- Links the two legs of a toy robot, so that one goes back as the other comes forward, and turns the head with them. 200,000 a year.
- Datum: the robot's vertical centre line, heights from the floor.
- Each hip has a fork with a 4.76 mm slot, 63 high and 7 to the side. The forks move fore and aft in opposite directions; at worst, one leg working against the other, both push the same way with 15 N each.
- Split bearings on the centre line: 4.15 bore at 58 to 59.8 and 82.1 to 83.9 high, 4.2 bore at 115.5 to 116.9.
- The head has a socket 10.1 wide, 3.7 high and 6.2 deep, centred 142.5 high. Its 0.6 N weight hangs on this part.
- Two springs, 3.3 inside, push forward from behind, 93.5 high and 9.5 to each side, with up to 1.7 N.
- Turns ±10.4°. A forced head stops at 12.5°.

One piece has to take the push of two forks at the bottom and turn a head 80 mm higher. I mould it in acetal, which slides well in plastic bearings, and part it through the stem so that it draws straight.

The stem is 4 mm thick. If the legs stand at one end and a child forces the head to the other, it twists by 23°, mostly over the 63 mm between fin and key, which is about 13 MPa of shear, so it gives without breaking. Balls of 4.6 mm on a 3.8 mm bar run in the forks and stay free as the angles change. A fin 2 mm thick and up to 7 mm deep stiffens the stem fore and aft between the lower bearings, where the forks push.

A collar above the top bearing carries the head, one below it keeps the head from lifting, and a third holds the foot. The beam for the springs is 2 mm thick, with tapered pegs that centre them. A flat key, 10 × 3.6 × 6 mm, fills the head's socket.

The part in build123d (millimetres):

```python
"""Rocker. The balls lie in the hip cranks' forks, the beam on the stride springs; the key on top turns the head. Its foot turns in the lowest bearing. Y runs up the robot's centre line from the floor, Z to the front."""

import math
from build123d import *

HEAD_HIGH = 169.5
HIP_HIGH = 72
HORN, ROCKER_ARM = 9, 7  # lever arms of hip crank and rocker
DRAFT = 0.7
PADDLE, PADDLE_Y = (10, 3.6, 6), -27  # the rocker's key in the head
STEM_D, STEM_BEARING = 4, 115.5
ROCKER_BALL = 4.6
ROCKER_BAR = 3.8
ROCKER_FIN = [(3.5, 60.3), (3.5, 65), (1.5, 78)]  # stiffens the stem between the hip plates' bearings
BULKHEAD = 1.4
BEAM_Y, BEAM_ARM, BEAM_W, BEAM_T, SPRING_PEG = 93.5, 9.5, 4.6, 2, 2.6
HIP_CASE = [(8, 58.2, 1), (11.5, 61.7, 1), (11.5, 83.7, 1.5)]


def both_sides(half):
    """A closed outline from its right half."""
    return [*half, *((-p[0], *p[1:]) for p in reversed(half) if p[0])]


def rect(x0, x1, y0, y1, r=0):
    return [(x0, y0, r), (x1, y0, r), (x1, y1, r), (x0, y1, r)]


def corners(points):
    """Each corner of a closed outline: its place, the ways in and out, the outward normal, its radius, and whether it is convex."""
    flat = [Vector(p[0], p[1]) for p in points]
    sense = math.copysign(1, sum(a.cross(b).Z for a, b in zip(flat, flat[1:] + flat[:1])))
    for k, here in enumerate(flat):
        a, b = (here - flat[k - 1]).normalized(), (flat[(k + 1) % len(flat)] - here).normalized()
        yield here, a, b, (a + b).normalized().cross(Vector(0, 0, sense)), (*points[k], 0)[2], math.copysign(1, a.cross(b).Z * sense)


def outline(points, grow=0, z=0):
    """Lines and corner radii through the points, moved outward by grow."""
    turns = []
    for here, a, b, out, r, convex in corners(points):
        half = math.radians(a.get_angle(b)) / 2
        here, r = here + out * (grow / math.cos(half)) + Vector(0, 0, z), r and max(r + convex * grow, 0.1)
        run = r * math.tan(half)
        turns.append((here - a * run, here - out * (convex * r * (1 / math.cos(half) - 1)), here + b * run, r))
    edges = []
    for (start, middle, end, r), following in zip(turns, turns[1:] + turns[:1]):
        if r:
            edges.append(Edge.make_three_point_arc(start, middle, end))
        edges.append(Edge.make_line(end, following[0]))
    return Wire(edges)


def prism(points, tip, root, grow=0, draft=DRAFT):
    """A rib or pocket along Z: the outline at its tip, wider by the draft at its root."""
    if not draft:
        return Solid.extrude(Face(outline(points, grow, tip)), (0, 0, root - tip))
    return Solid.make_loft([outline(points, grow, tip), outline(points, grow + abs(root - tip) * math.tan(math.radians(draft)), root)], ruled=True)


def peg(at, d, tip, root, draft=DRAFT):
    """A boss or core pin along Z: d at its tip, wider by the draft at its root."""
    long, base = abs(root - tip), Plane((*at, tip), x_dir=(0.6, 0.8, 0), z_dir=(0, 0, root - tip))
    return Solid.make_cone(d / 2, d / 2 + long * math.tan(math.radians(draft)), long, base) if draft else Solid.make_cylinder(d / 2, long, base)


UPRIGHT = Location(Plane((0, 0, 0), x_dir=(1, 0, 0), z_dir=(0, 1, 0)))  # a plan view, raised along Y

low, top, reach, foot = HIP_HIGH - HORN, HEAD_HIGH + PADDLE_Y, BEAM_ARM + BEAM_W / 2, HIP_CASE[0][1] - 2.1
with BuildPart() as rocker:
    add(UPRIGHT * peg((0, 0), STEM_D, foot, top, 0))
    add([UPRIGHT * peg((0, 0), STEM_D + 2.4, y, y + 1.5, 0) for y in (STEM_BEARING + BULKHEAD + 0.05, STEM_BEARING - 1.8, foot)])  # above the top bearing to carry the head, below it to keep the head from lifting, and at the foot
    extrude(Plane.ZY * Face(outline(both_sides(ROCKER_FIN))), BEAM_T / 2, both=True)
    add(prism(rect(-reach, reach, BEAM_Y - BEAM_W / 2, BEAM_Y + BEAM_W / 2, 2), -BEAM_T / 2, BEAM_T / 2, draft=0))
    add([peg((s * BEAM_ARM, BEAM_Y), SPRING_PEG - 0.6, -BEAM_T / 2 - 2.5, 0, 5) for s in (1, -1)])
    with Locations((0, top, 0)):
        Box(*PADDLE)
    with Locations((0, low, 0)):
        Cylinder(ROCKER_BAR / 2, 2 * ROCKER_ARM, rotation=(0, 90, 0))
        with Locations((ROCKER_ARM, 0), (-ROCKER_ARM, 0)):
            Sphere(ROCKER_BALL / 2)

result = rocker.part
```
